- Needed: 400 a year, two to a slide. Both are alike, though only one carries the bearing and buffers, and only that one stands on pins.
- Job: holds the free end of a ball screw, the end stops, the cover and an end plate.
- Datum: screw axis; lengths from the base's end face.
- Base: trough 76 mm wide, floor 32 mm below the axis. Shoulders 1 mm above it, with M6 threads at ±52 and 6 mm pins at ±68, 10 mm from the end. Side skins at ±92.
- Cover: underside at +48, M4 screws at ±80. Two 4 mm ribs at ±10 hang down to +38.
- Screw: 10 mm journal, shoulder 16 mm from the end; bearing 26 × 8. It grows up to 0.35 mm.
- Buffers: M6 studs, 10 mm long, at ±26, +34. An overrun brings 26 J and squeezes the pair 8 mm.
- End plate: M4 at ±23, ±20; an M8 eye's tip at +25. The plate also bears on the base's end.

The block has to stand on the shoulders and still reach the screw, so it is a wall with two wings and a belly. The belly is 60 mm wide and hangs to 2 mm above the trough's floor. The wings stop 1 mm short of the skins.

It is 20 mm thick. The 26 mm bearing seat is 12.4 mm deep from the inner face. That leaves 0.4 mm behind the bearing for the screw's growth, and a lip 2 mm wide.

The overrun peaks at about 2 × 26 / 0.008 = 6.5 kN, 33 mm above the shoulders. Alone, the two M6 bolts would see 6,500 × 33 / 10 / 2 = 10.7 kN each, close to what an M6 holds. The end plate, bearing on the base, shares this; it must be tested.

Two grooves, 8 mm wide, clear the cover's ribs. I mill the block from 6061-T6 plate, because bore, pin holes and wing faces must agree.

CAD program (CadQuery, mm):

```python
"""X tail block. Origin on the screw's axis, in the middle of the thickness: the base's end face is at x = -10, and x runs inward."""

import cadquery as cq


def pair(half, middle=0):
    return middle - half, middle + half


def grid(us, vs):
    """Every combination of these coordinates."""
    return [(u, v) for u in us for v in vs]


PITCH = {4: 0.7, 6: 1.0}
TAP_DRILL = {4: 3.3, 6: 5.0}
CLEARANCE = {6: 6.6, 8: 9.0}
COUNTERBORE = {6: 11.0}
DOWEL_D, DOWEL_L = 6, 16
LEAD_IN = 0.5
GUIDE_H = 28
BUFFER_STUD, BUFFER_STUD_L = 6, 10
WIDTH, HEIGHT, FLOOR, SKIN = 190, 100, 17, 3
COVER_Y = 80
CARRIAGE_T = 15
BOLT_Y, DOWEL_Y = 52, 68
BUFFER_AT = (26, 34)
SCREW_ABOVE_FLOOR, DECK_ABOVE_SCREW = 32, 27
BLOCK_SEAT_DEPTH = 2
LIFT_Z, LIFT_SCREW, LIFT_RELIEF = 25, 8, 3  # each end cap is tapped for a swivel lifting eye with the M8 x 13 shank of DIN 580, and the block behind is relieved for its tip
RIB_Y, RIB_GROOVE, RIB_SUNK = 10, 8, 7  # two under each long cover, running in grooves of the carriage
TAIL_T, WING_GRIP = 20, 31
BEARING_D, BEARING_W, BEARING_INSET = 26, 8, 4  # 6000
FLOAT = 0.4  # behind each tail bearing, for the screw's growth as it warms
SERVO_SIDE = 60  # 60 mm servo flange
CAP_SCREWS = (pair(23), pair(20))

# heights above the screw's axis
axis = FLOOR + SCREW_ABOVE_FLOOR
under = DECK_ABOVE_SCREW + BLOCK_SEAT_DEPTH - GUIDE_H
groove = DECK_ABOVE_SCREW + CARRIAGE_T - RIB_SUNK
top = HEIGHT - SKIN - axis
belly, half = SERVO_SIDE / 2, WIDTH / 2 - SKIN - 1

# the faces that are drilled, each looking out of the block
top_face = cq.Workplane("XY", origin=(0, 0, top))
wing_face = cq.Workplane(cq.Plane(origin=(0, 0, under), xDir=(1, 0, 0), normal=(0, 0, -1)))
inner_face = cq.Workplane("YZ", origin=(TAIL_T / 2, 0, 0))
end_face = cq.Workplane(cq.Plane(origin=(-TAIL_T / 2, 0, 0), xDir=(0, -1, 0), normal=(-1, 0, 0)))


def drilled(body, face, points, d, depth):
    """Holes into this face."""
    return body.copyWorkplane(face).pushPoints(points).hole(d, depth)


def tapped(body, face, points, size, depth):
    """Blind threads, drilled three pitches deeper."""
    body = drilled(body, face, points, size, depth)
    return drilled(body, face, points, TAP_DRILL[size], depth + 3 * PITCH[size])


def reamed(body, face, points, depth=DOWEL_L / 2 + 1):
    """Dowel holes, H7; 1 mm deeper than half a dowel, so that it does not touch the bottom."""
    body = drilled(body, face, points, DOWEL_D, depth)
    return drilled(body, face, points, DOWEL_D - 0.2, depth + 1)


# A wall across the slide: its wings stand on the shoulders, and its belly hangs in the trough
part = (
    cq.Workplane("YZ", origin=(-TAIL_T / 2, 0, 0))
    .polyline([
        (belly, -belly), (belly, under), (half, under), (half, top),
        (-half, top), (-half, under), (-belly, under), (-belly, -belly),
    ])
    .close()
    .extrude(TAIL_T)
)
rib_grooves = (
    cq.Workplane("XY", origin=(0, 0, groove))
    .pushPoints(grid([0], pair(RIB_Y)))
    .rect(TAIL_T, RIB_GROOVE)
    .extrude(top - groove)
)
part = part.cut(rib_grooves)
part = (
    part.copyWorkplane(top_face)
    .pushPoints(grid([0], pair(BOLT_Y)))
    .cboreHole(CLEARANCE[6], COUNTERBORE[6], top - under - WING_GRIP, top - under)
)
part = reamed(part, wing_face, grid([0], pair(DOWEL_Y)))

# A bored H7 seat with its lead-in
part = drilled(part, inner_face, [(0, 0)], BEARING_D - 4, TAIL_T)
part = drilled(part, inner_face, [(0, 0)], BEARING_D, BEARING_INSET + BEARING_W + FLOAT)
part = (
    part.faces(">X")
    .edges("%CIRCLE")
    .edges(cq.selectors.RadiusNthSelector(-1))
    .chamfer(LEAD_IN)
)

part = tapped(part, inner_face, grid(pair(BUFFER_AT[0]), [BUFFER_AT[1]]), BUFFER_STUD, BUFFER_STUD_L + 1.5)
part = drilled(part, end_face, [(0, LIFT_Z)], CLEARANCE[LIFT_SCREW], LIFT_RELIEF)
part = tapped(part, end_face, grid(*CAP_SCREWS), 4, 9)
part = tapped(part, top_face, grid([0], pair(COVER_Y)), 4, 9)

result = part
```
